This shaft turns a Roots pump's driving rotor at 2,900 rpm. A magnetic coupling drives it and slips at 70 N m. Rotor gaps are 0.3 mm, so seats must run true.

Stations in mm from mid-chamber, plus toward the motor:
- Iron rotor, fitted at 220 °C from the minus end: bore 45 from -80 to 136, bore 44 from -80 to -149. Its plus end has a Ø50 recess from 136, slotted for a 6 × 60 cross pin at 143.
- Seal sleeves and throwers, bore 38: 150 to 188, both ways.
- Bearings, bore 35: 188 to 215; -188 to -211.
- Timing gear, bore 30, key 8 × 7 × 40: -211 to -279.
- Spacer, bore 30: 215 to 233.
- Beyond gear and spacer: 2 mm disc, 9 mm nut M30 × 1.5.
- Magnet hub, bore 24, same key: 298 to 348, M8 end screw.

The rotor may run 100 K hotter than the housing. 300 a year.

Everything slides on from the ends, so the diameters step down outward: 38, 35, 30, then 24 for the magnet hub. The shaft is 638 mm long, turned from quenched and tempered 42CrMo4. No hardening follows that could bend it, and all seats are ground between centres.

The rotor shrinks onto two seats, each 0.06 mm over its bore. They are Ø45.06 and Ø44.06, so the smaller passes freely through the rotor's larger bore and both grip together. Between them the shaft is relieved to Ø43. A Ø49 collar sets the rotor's place, and a pin through it keeps the rotor in time should heat loosen the fit.

The gear's seat is 0.02 mm over size for a light press. The magnet hub's seat ends 1 mm short of the hub, so the end screw clamps the hub and not the shaft.

The thin end is strong enough: counted as Ø20 under the key, it sees 16 × 70,000 / (π × 20³) = 45 MPa.

The model, in build123d:

```python
"""Driving shaft."""

import collections
import functools
import math
from build123d import *

Chamfer = collections.namedtuple("Chamfer", "size")
SLIP = 0.02  # off a shaft that a hub slides on
G38 = 16.66  # ISO 228 G3/8
PITCH = {4: 0.7, 5: 0.8, 6: 1, 8: 1.25, 10: 1.5, 12: 1.75, 16: 2, 20: 2.5, G38: 1.337}
HALF_L = 150
ROTOR_BORE = {1: 45, -1: 44}  # at the drive and the gear end: both seats enter together
ROTOR_PRESS, ROTOR_SEAT_L = 0.06, 70  # shrunk on at 220 C
COLLAR_D, COLLAR_L = 49, 14
CROSS_PIN_D = 6
SLEEVE_BORE = 38
JOURNAL_D = 35
BEARING_AT = 38
FIXED_W, FLOATING_W = 27, 23  # 3207 at the drive end, with 0.03 of end play at most, and NU 2207 at the gears
FIXED_END = BEARING_AT + FIXED_W
FLOATING_END = BEARING_AT + FLOATING_W
END_D = 30
NUT_T = 9
NUT_OVERHANG, RUN_OUT_D, RUN_OUT_W = 1, 27.7, 3  # the thread beyond the nut, and its run-out groove
JOURNAL_PRESS, GEAR_PRESS = 0.01, 0.02  # in the bearings' inner rings, and in the gears' hubs
WAIST_D, UNDERCUT_W, UNDERCUT = 43, 2, 0.3  # the shafts' reliefs
CENTRE_D = 8  # 60 degree centre holes
SPACER_L = 18
DISC_T = 2
GEAR_W = 32
HUB_BACK, HUB_FRONT = 30, 6  # hub on either side of the teeth
GEAR_AT = FLOATING_END + HUB_BACK
GEAR_DISC_AT = GEAR_AT + GEAR_W + HUB_FRONT
DRIVE_DISC_AT = FIXED_END + SPACER_L
KEY_W = 8
KEY_H = 7
KEY_L = 40
KEY_SUNK = 4
GEAR_KEY_AT = GEAR_AT + 2
PLATE_T = 30
COVER_X = HALF_L + PLATE_T
DRIVE_COVER_L = 113
LANTERN_X = COVER_X + DRIVE_COVER_L
STUB_D, STUB_AT, STUB_L, STUB_THREAD_L, NECK_D = 24, 5, 50, 18, 28  # the driving shaft's end
UP = (Align.CENTER, Align.CENTER, Align.MIN)


def slope(degrees):
    return math.tan(math.radians(degrees))


def outline(points, plane=Plane.XZ):
    """A sketch through corners (u, v). A third item is the corner's radius, or its Chamfer."""
    with BuildSketch(plane) as sketch:
        Polygon(*[p[:2] for p in points], align=None)
        for u, v, edge in (p for p in points if len(p) == 3):
            corner = sketch.vertices().sort_by_distance((u, v, 0))[0]
            if isinstance(edge, Chamfer):
                chamfer(corner, edge.size)
            else:
                fillet(corner, edge)
    return sketch.sketch


def turn(*points, mode=Mode.ADD):
    """Revolves a half section of (radius, z) about Z."""
    revolve(outline(points), Axis.Z, mode=mode)


def disc(d, z0, z1, mode=Mode.ADD):
    with Locations((0, 0, z0)):
        Cylinder(d / 2, z1 - z0, align=UP, mode=mode)


def bore(d, z0, z1):
    disc(d, z0, z1, Mode.SUBTRACT)


@functools.cache
def revolved(*points):
    with BuildPart() as tool:
        turn(*points)
    return tool.part


def blind_thread(d, depth):
    """A thread down from each current place, in a hole drilled two pitches deeper."""
    core, floor = (d - PITCH[d]) / 2, depth + 2 * PITCH[d]
    add(revolved((0, 0), (d / 2, 0), (d / 2, -depth), (core, -depth), (core, -floor), (0, -floor - 0.6 * core)), mode=Mode.SUBTRACT)


def key_seat(d, at):
    """A DIN 6885 seat on the +Y side of a shaft."""
    with BuildSketch(Plane.ZX.offset(d / 2 - KEY_SUNK)) as seat:
        with Locations((at, 0)):
            SlotOverall(KEY_L, KEY_W)
    extrude(seat.sketch, KEY_H, mode=Mode.SUBTRACT)


def frame(origin, x_dir, z_dir):
    return Plane(origin, x_dir, z_dir).location


def along(z):
    return Pos(0, 0, z)


CROSS_WAY = Rot(0, 0, 45)  # between lobe and waist
CROSS_PIN = CROSS_WAY * frame((0, 0, HALF_L - COLLAR_L / 2), (1, 0, 0), (0, 1, 0))


def undercut(r, z, way=1):
    """The corners of a relief for the grinding wheel, from a shoulder at z to the seat of radius r beside it."""
    return [(r - UNDERCUT, z), (r - UNDERCUT, z + way * UNDERCUT_W), (r, z + way * UNDERCUT_W)][::way]


def shaft_steps(bearing_end, hub_d, disc_at):
    """Half section from the chamber outward: sleeve seat, bearing seat, hub seat and M30 x 1.5 for the lock nut."""
    sleeve, journal, hub, end = (SLEEVE_BORE - SLIP) / 2, (JOURNAL_D + JOURNAL_PRESS) / 2, hub_d / 2, END_D / 2
    tip = disc_at + DISC_T + NUT_T + NUT_OVERHANG
    steps = [*undercut(sleeve, 0), (sleeve, BEARING_AT - 3), (sleeve - 0.5, BEARING_AT - 2),
             *undercut(journal, BEARING_AT - 2), (journal, bearing_end - 1.5), (journal - 0.5, bearing_end - 0.5),
             *undercut(hub, bearing_end - 0.5), (hub, disc_at - RUN_OUT_W),
             (RUN_OUT_D / 2, disc_at - RUN_OUT_W), (RUN_OUT_D / 2, disc_at), (end, disc_at), (end, tip - 1), (NECK_D / 2, tip)]
    return [(r, HALF_L + z) for r, z in steps]


def shaft(stub, centre_d=CENTRE_D):
    """Both shafts are alike as far as the drive end's lock nut. The rotor is shrunk onto two seats, with a waist between them."""
    seat, small = ((d + ROTOR_PRESS) / 2 for d in ROTOR_BORE.values())
    waist, relief, collar = WAIST_D / 2, HALF_L - ROTOR_SEAT_L, HALF_L - COLLAR_L
    gear_end = [(r, -z) for r, z in reversed(shaft_steps(FLOATING_END, END_D + GEAR_PRESS, GEAR_DISC_AT))]
    middle = [(waist, -HALF_L), (small, 2 - HALF_L), (small, -relief), (waist, 2 - relief), (waist, relief - 4), (seat, relief),
              *undercut(seat, collar, -1), (COLLAR_D / 2, collar), (COLLAR_D / 2, HALF_L)]
    section = gear_end + middle + shaft_steps(FIXED_END, END_D - SLIP, DRIVE_DISC_AT) + stub
    z0, z1 = section[0][1], section[-1][1]
    turn((0, z0 + CENTRE_D / 2 / slope(30)), (CENTRE_D / 2, z0), *section, (centre_d / 2, z1), (0, z1 - centre_d / 2 / slope(30)))
    key_seat(END_D, GEAR_KEY_X)
    with Locations(CROSS_PIN):
        bore(CROSS_PIN_D, -COLLAR_D, COLLAR_D)


STUB_X = LANTERN_X + STUB_AT
STUB_END, STUB_CENTRE_D = STUB_X + STUB_L - 1, CENTRE_D + 3
GEAR_KEY_X, STUB_KEY_X = -HALF_L - GEAR_KEY_AT, STUB_X + STUB_L / 2

r = (STUB_D - SLIP) / 2
with BuildPart() as driving:
    shaft([(NECK_D / 2, STUB_X), *undercut(r, STUB_X), (r, STUB_END - 1), (r - 1, STUB_END)], STUB_CENTRE_D)
    key_seat(STUB_D, STUB_KEY_X)
    with Locations(along(STUB_END)):
        blind_thread(8, STUB_THREAD_L)

result = driving.part
```
